A cabinet door of 2 mm sheet has a Ø23 mm port through which a hand crank reaches the breaker's spring drive, and this flap closes the port from behind whenever no crank is in it, well enough to stop a 1 mm wire. It hangs from a small knob whose Ø8 mm stem turns in the door 38 mm above the port's centre, ends 0.2 mm behind the sheet and is tapped M4 for a screw from inside. The knob's Ø14 mm head stands 0.2 mm before the sheet, so knob and flap have 0.4 mm of play along the stem. The operator turns the knob to open the port and lets go to shut it, indoors, and the yearly need is 600.

Gravity can shut the port, so the flap needs weight at the bottom and little at the pivot. It is a drop-shaped piece of 2 mm steel, laser cut, tumbled and zinc plated. A disc of 14 mm radius covers the port with 2.5 mm to spare all round, more than the pivot's play can use up. Tangent edges run up to an eye of 5.5 mm radius, 38 mm above.

The Ø4.5 mm hole lets the M4 screw clamp the flap to the stem's end, so flap and knob turn as one. The stem's length leaves 0.2 mm between flap and door, free to swing, but the play lets the flap tilt until its upper end touches the door and the knob's head touches 7 mm below the pivot, and the knob's weight tips it that way. If the flap ended at its eye, 5.5 mm above the pivot, the gap at the port's lower edge, 49.5 mm below the pivot, would grow to 0.4 × (49.5 + 5.5) / (7 + 5.5) = 1.8 mm, and the wire would pass. So the eye is drawn out into a tail 11 mm wide that ends 30 mm above the pivot; this holds the gap to 0.4 × (49.5 + 30) / (7 + 30) = 0.9 mm and leaves about 85% of the closing moment that the flap would have without it. Turned by about 40° the flap clears the port completely. At some 21.5 g it swings back when the knob is released.

The part in build123d (millimetres):

```python
"""Charging port flap, drawn from the knob's axis: y points down to the port, z away from the door."""

from math import acos, atan2, cos, degrees, dist, radians, sin
from build123d import *

T = 2  # thickness of the flap
CHARGE_PORT = 23
CHARGE_DROP = 38
TAIL = 30  # from the pivot up to the flap's end
PX = (1, 0, 0)
PY = (0, 1, 0)
PZ = (0, 0, 1)


def polar(radius, angle, about=(0, 0)):
    return about[0] + radius * cos(radians(angle)), about[1] + radius * sin(radians(angle))


def bearing(a, b):
    """The direction from a to b, in degrees."""
    return degrees(atan2(b[1] - a[1], b[0] - a[0]))


def link(a, ra, b, rb):
    """Two circles and the tangents between them: a lever, or a slot."""
    way, flare = bearing(a, b), degrees(acos((ra - rb) / dist(a, b)))
    first = [polar(ra, way + turn, a) for turn in (flare, 180, -flare)]
    second = [polar(rb, way + turn, b) for turn in (-flare, 0, flare)]
    return Face(Wire([Edge.make_three_point_arc(*first), Edge.make_line(first[2], second[0]),
                      Edge.make_three_point_arc(*second), Edge.make_line(second[2], first[0])]))


def prism(axis, start, end, *faces, mode=Mode.ADD):
    """Extrudes sketches along an axis. They are drawn in (y, z) for X, (x, z) for Y and (x, y) for Z."""
    plane, way = {"X": (Plane.YZ, PX), "Y": (Plane.XZ, PY), "Z": (Plane.XY, PZ)}[axis]
    place = Location(Vector(way) * min(start, end)) * plane.location
    extrude([face.moved(place) for face in faces], abs(end - start), dir=way, mode=mode)


port = CHARGE_PORT
drop = CHARGE_DROP

with BuildPart() as flap:
    prism("Z", 0, T, link((0, 0), 5.5, (0, drop), port / 2 + 2.5))
    prism("Z", 0, T, link((0, 0), 5.5, (0, 5.5 - TAIL), 5.5))  # leans on the door, and keeps the flap from tilting off the port
    Hole(2.25)

result = flap.part
```
